- Holds a lantern's side door shut and serves as its finger grip. It is fixed to the door.
- Datum: the outer corner of the front post beside the door.
- The door's outer face lies 7.5 mm outside the post's side face. Its front edge is 1 mm behind the post's front face, with a frame 13 mm wide to fix to.
- A keeper, 17 mm tall, sits on the post's front face. From the corner it rises at 25° to a rounded crest, 3.1 mm proud and 5.8 mm from the corner. It then falls at 38° and meets the face about 9 mm from the corner.
- Pressing on that far slope draws the door on to its stop.
- A pull of at most 10 N must release it. It must hold while the lantern is carried.
- Stay within 15 mm of the front face, under the eaves.
- 20,000 a year.

One spring strip can be grip, spring and hook, with no pivot to assemble. I take 0.35 mm stainless 301, which can be welded and bends far without setting, and form it on a multi-slide.

A 12 mm foot lies on the door frame. Just past the door's edge the strip turns by 45° and crosses the post's corner on a 17 mm leg, long enough to flex. It ends in a 4 mm finger roll, 24 mm tall, which reaches 12.7 mm in front of the post.

From there a narrower strip, 17 mm tall like the keeper, turns back towards the post. It ends in a curled nose, 4 mm across, which slides over the crest without scraping an edge.

The nose must rise 1.7 mm to pass the crest. The leg is formed 4.5° further than it sits, which gives 17 × 0.079 = 1.3 mm of preload. I estimate 5 to 8 N at the roll, to be tested. The weld belongs in the middle of the foot.

The part in CadQuery (millimetres):

```python
"""Latch. A spring clip on the door: its nose snaps over the keeper, and a pull on the roll cams it off again.

The origin is on the door's outer face, at its front edge and the latch's mid-height. x points out of the door and -y to
the front, so the post's outer corner lies at (-7.5, -1).
The latch is drawn as it sits on the keeper, its leg turned by 45 degrees; it is formed to 49.5.
"""

from math import cos, radians, sin, tan
import cadquery as cq

LATCH_T, LATCH_H, LATCH_R = 0.35, 24, 1.5
LATCH_FOOT, LATCH_OUT, LATCH_LEG, LATCH_ANGLE = 12, 1, 17, 45
ROLL_D = 4                  # the finger roll, the turn behind it and the nose
CLIP_H, CLIP_L = 17, 5      # the narrower end of the strip, which lies over the keeper
CLIP_NECK, NOSE = 1.5, 255  # straight between roll and turn, and curl of the nose


def step(point, length, angle):
    return point[0] + length * cos(radians(angle)), point[1] + length * sin(radians(angle))


SETBACK = (LATCH_R + LATCH_T / 2) * tan(radians(LATCH_ANGLE / 2))  # from the root's corner to its bend
LATCH = [(LATCH_FOOT + LATCH_OUT - SETBACK, LATCH_R, -LATCH_ANGLE)]
LATCH_CURLS = [(run, ROLL_D / 2 - LATCH_T, angle)
               for run, angle in ((LATCH_LEG - SETBACK, LATCH_ANGLE - 270), (CLIP_NECK, 180), (CLIP_L, -NOSE))]


def section(bends, t=LATCH_T):
    """Cross-section of a strip that runs down from the foot through `bends` (straight, inside radius, angle)."""
    at, way = (t / 2, LATCH_FOOT), 270
    stations = [(at, way)]
    for run, radius, angle in bends:
        at = step(at, run, way)
        stations.append((at, way))
        for _ in range(2):  # to the middle of the bend, then to its end
            at = step(at, 2 * (radius + t / 2) * sin(radians(abs(angle) / 4)), way + angle / 4)
            way += angle / 2
            stations.append((at, way))

    left = [step(point, t / 2, angle + 90) for point, angle in stations]
    right = [step(point, t / 2, angle - 90) for point, angle in reversed(stations)]
    outline = cq.Workplane("XY").moveTo(*left[0])
    for i in range(1, len(left), 3):
        outline = outline.lineTo(*left[i]).threePointArc(left[i + 1], left[i + 2])
    outline = outline.lineTo(*right[0])
    for i in range(1, len(right), 3):
        outline = outline.threePointArc(right[i], right[i + 1]).lineTo(*right[i + 2])
    return outline.close()


latch = (
    section(LATCH + LATCH_CURLS[:1]).extrude(LATCH_H / 2, both=True)
    .union(section(LATCH + LATCH_CURLS).extrude(CLIP_H / 2, both=True))
)

result = latch
```
